If a tilting cradle runs past its limit, something soft must stop it before metal meets metal. One such piece sits on each side of a fixed steel lug; 400 are needed a year.

Angles are from the lug's centre line, radii from the tilt axis.

- The lug's flank runs parallel to a ray at 35°, 24 mm nearer the centre line. It has a Ø10 keyhole, centred 71 mm along and 4.5 mm behind the flank, with its mouth rounded to 1.6 mm.
- The moving dog is 24 mm wide and reaches out to 92 mm. Contact should begin when its middle is at 57°. At its root it blends into the boss with a 10.5 mm radius. It stands 11 mm out from the arm, which is 2 mm short of the ring that carries the lug.
- Room: outside the turning boss of 54.5 mm radius, and 13 mm deep between ring and arm.
- Absorb 200 J within 30 mm of travel at 75 mm radius, with a peak under 50 kN.
- Coolant and chips all round.

Taking 200 J in so small a room calls for an elastomer that can crush by more than half. I choose polyurethane of 90 Shore A, of the polyether kind, as the water in coolant slowly breaks down the polyester kind. It is routed from sheet: the piece has one outline and one thickness, so it needs no mould.

- It fills the sector between flank and dog, from radius 58 to 92, and is 12 thick. That leaves 3.5 to the boss and 1 to the arm.
- At 75 radius it is about 41 long. The dog meets 10 of its 12 thickness, and the knob is not crushed, so about 14 of its 18 cm³ take the blow, at 14 J per cm³.
- I estimate 25 of crush and a 35 kN peak; both need a test, with the gap of 2 between dog and ring, as the rubber can squeeze into it.
- The inner corner on the dog's side is rounded to 10.5, to clear the blend at the dog's root.
- A knob of Ø10.4 is pushed endwise into the Ø10 keyhole. The squeeze holds it, the narrow mouth stops it pulling out sideways, and glue keeps it from creeping out endwise.

The model, in build123d:

```python
"""Stop buffer."""

from build123d import *

STOP_ANGLE = 123
STOP_R, DOG_W, DOG_BLEND, LUG_H = (58, 92), 24, 10.5, 12
LUG_FLANK_ANGLE, LUG_FLANK, KNOB_D, KNOB_R, KNOB_SUNK, KNOB_BLEND = 35, 24, 10, 71, 4.5, 1.6
BUSH_SQUEEZE = 0.2


def on_flank(along, behind=0.0, side=1):
    """A point along one flank of the stop's lug, or behind it."""
    point = Vector(along, -LUG_FLANK - behind).rotate(Axis.Z, LUG_FLANK_ANGLE)
    return (point.X, side * point.Y)


def buffer_outline():
    """It fills the sector from the lug to where the dog arrives, and its knob is pushed into the lug's keyhole."""
    face = [tuple(Vector(along, -DOG_W / 2).rotate(Axis.Z, 180 - STOP_ANGLE))[:2] for along in (STOP_R[1] + 30, STOP_R[0] - 10)]
    with BuildSketch() as sketch:
        Circle(STOP_R[1])
        Circle(STOP_R[0], mode=Mode.SUBTRACT)
        Polygon(on_flank(STOP_R[0] - 10), on_flank(STOP_R[1] + 30), *face, align=None, mode=Mode.INTERSECT)
        fillet(sketch.vertices().sort_by_distance((*face[1], 0))[0], DOG_BLEND)
        with Locations(on_flank(KNOB_R, KNOB_SUNK)):
            Circle(KNOB_D / 2 + BUSH_SQUEEZE)
        fillet(sketch.vertices().sort_by_distance((*on_flank(KNOB_R), 0))[:2], KNOB_BLEND)
    return sketch.sketch


with BuildPart() as buffer:
    extrude(buffer_outline(), LUG_H / 2, both=True)

result = buffer.part
```
